A child of one to three holds this bar with both hands while pushing a walker.

Requirements:
- It spans two parallel arms, whose facing sides are 238 mm apart. Each arm is 9 mm thick and 36 mm wide.
- Each arm can take the bar's end in a seat up to 4 mm deep, shaped to suit the bar, and has a 4.5 mm hole on the bar's axis through the wood that remains, countersunk at 90° to 8.6 mm on the arm's outer side.
- The child leans or pushes with 100 N at any point. The bar must not turn in the hands.
- It will be chewed and wiped clean.
- We need 20,000 a year.

An 18 mm beech dowel suits a small hand and is strong enough. With 100 N at the middle of the 238 mm span, the moment is 5.95 N·m and the stress about 10 MPa, a small part of what beech bears. The grain runs along the bar.

It is sawn 246 mm long, so that each end fills its 4 mm seat. A round end held only by an axial screw could twist loose, so I mill a flat on each end, 5 mm from the axis. A matching seat then locks the bar. The flat is 4.5 mm long, and its shoulder stays 0.5 mm clear of the arm.

Each end has a 2.8 mm pilot, 30.8 mm deep, for a 4 x 35 mm screw through the arm. The screw only draws the joint tight. Toy-safe paint covers the bar.

CAD program (CadQuery, mm):

```python
"""Handle. It lies along x, with its flats up."""

import cadquery as cq

PLY = 9  # thickness of each arm
FRAME_SCREW = (4, 35)
PILOT = {4: 2.8, 3: 2.1}
SUNK = 0.3  # heads lie this far under the face
INSIDE = 256  # over the arms' outer sides
HANDLE_D = 18
HANDLE_SEAT = 4
HANDLE_FLAT = 5
FLAT_L = 4.5
HANDLE_L = INSIDE - 2 * (PLY - HANDLE_SEAT)


def pilot_depth(screw, through):
    return screw[1] + SUNK - through + 0.5


def pilot_hole(body, face, screw, through=PLY):
    return (
        body.faces(face)
        .workplane(origin=(0, 0, 0))
        .hole(PILOT[screw[0]], pilot_depth(screw, through))
    )


flats = (
    cq.Workplane("XY", origin=(0, 0, HANDLE_FLAT))
    .rarray(HANDLE_L, 1, 2, 1)
    .rect(2 * FLAT_L, HANDLE_D)
    .extrude(HANDLE_D)
)

handle = cq.Workplane("YZ").circle(HANDLE_D / 2).extrude(HANDLE_L / 2, both=True).cut(flats)
for end in ("<X", ">X"):
    handle = pilot_hole(handle, end, FRAME_SCREW, PLY - HANDLE_SEAT)

result = handle
```
